- Turns a gearmotor's rotation into the rocking of a display figure's abdomen, up to 22 turns a minute, for hours.
- Motor shaft: 15 mm, with a 20 mm long seat against a shoulder. Its 5 mm key stands 2 mm proud.
- Rod: its ball end is held by an M10 screw on this piece's outer face, the ball's centre 11 mm off that face.
- The rod works a 200 mm lever, which must swing about 10° in all.
- Load: 1.1 kN in the rod when someone leans on the abdomen; the torque on the shaft reverses in every turn.
- Must come off with hand tools, through a side hatch.
- Damp air; 20 a year.

A 10.3° swing of a 200 mm lever moves its pin by 36 mm, so the crank radius is 18 mm. The rod then puts 1.1 kN × 18 mm = 20 N m on the shaft.

A key alone would work loose under reversing load. I therefore slit the hub by 1.5 mm and clamp it with an M6, 15 mm from the axis; the key carries torque and the clamp removes play. Loosening one screw frees the crank.

It is cut from 20 mm S355 plate to fill the shaft's seat, then reamed, keyed, tapped and slit. At 20 mm there is room for the clamp screw across the hub and two diameters of M10 thread.

The pin stands 67.5° from the keyway. In line with it, only 3.2 mm of steel would remain between them; here 5.5 mm remains to the bore. Zinc plating keeps off rust.

The model, in OpenSCAD:

```openscad
// Waist crank. The origin is on the shaft's axis, in the outer face; z points inward, to the shaft's shoulder.

$fn = 96;

CLEAR_6 = 6.6;
LEAD_IN = 0.5;
CRANK_HUB = 16;
CRANK_TIP = 13;
MOTOR_SHAFT = 15;
MOTOR_KEY = 5;
CRANK_THICK = 20;
// an M6 across the slit clamps each crank on its shaft
CRANK_LUG = 23;
PINCH_AT = 15;
CRANK_SLIT = 1.5;
LUG_FILLET = 3;
WAIST_CRANK = 18;
PIN_THREAD = 10;
FORE_PHASE = 135;
PIN_ANGLE = FORE_PHASE / 2;  // from the keyway to the pin
eps = 0.01;

function polar(length, angle) = length * [cos(angle), sin(angle)];

// Outline of an arm between two round ends.
module lever(hub, tip, length, angle = 0) {
    hull() {
        circle(hub);
        translate(polar(length, angle)) circle(tip);
    }
}

module through(d) {
    translate([0, 0, -eps]) cylinder(d = d, h = CRANK_THICK + 2 * eps);
}

module reamed(d) {
    through(d);
    translate([0, 0, CRANK_THICK - LEAD_IN - eps])
        cylinder(r1 = d / 2 - eps, r2 = d / 2 + LEAD_IN + eps, h = LEAD_IN + 2 * eps);
}

function keyway_reach(d, key) = d / 2 + key / 2 - 0.2;

// DIN 6885, toward +x of a bore.
module keyway(d, key) {
    translate([0, -key / 2, -eps])
        cube([keyway_reach(d, key), key, CRANK_THICK + 2 * eps]);
}

module pinch_holes() {
    translate([-PINCH_AT, 0, CRANK_THICK / 2]) {
        rotate([-90, 0, 0]) cylinder(d = CLEAR_6, h = CRANK_HUB + eps);
        rotate([90, 0, 0]) cylinder(d = 6, h = CRANK_HUB + eps);
    }
}

module crank_holes(crank) {
    reamed(MOTOR_SHAFT);
    translate(polar(crank, PIN_ANGLE)) through(PIN_THREAD);
    pinch_holes();
}

module crank_outline(crank) {
    lever(CRANK_HUB, CRANK_TIP, crank, PIN_ANGLE);
    hull() {
        for (way = [-1, 1])
            translate([LUG_FILLET - CRANK_LUG, way * (CRANK_HUB - LUG_FILLET)])
                circle(LUG_FILLET);
        translate([-1, -CRANK_HUB]) square([1, 2 * CRANK_HUB]);
    }
}

difference() {
    linear_extrude(CRANK_THICK) crank_outline(WAIST_CRANK);
    crank_holes(WAIST_CRANK);
    keyway(MOTOR_SHAFT, MOTOR_KEY);
    translate([-CRANK_LUG - eps, -CRANK_SLIT / 2, -eps])
        cube([CRANK_LUG + eps, CRANK_SLIT, CRANK_THICK + 2 * eps]);
}
```
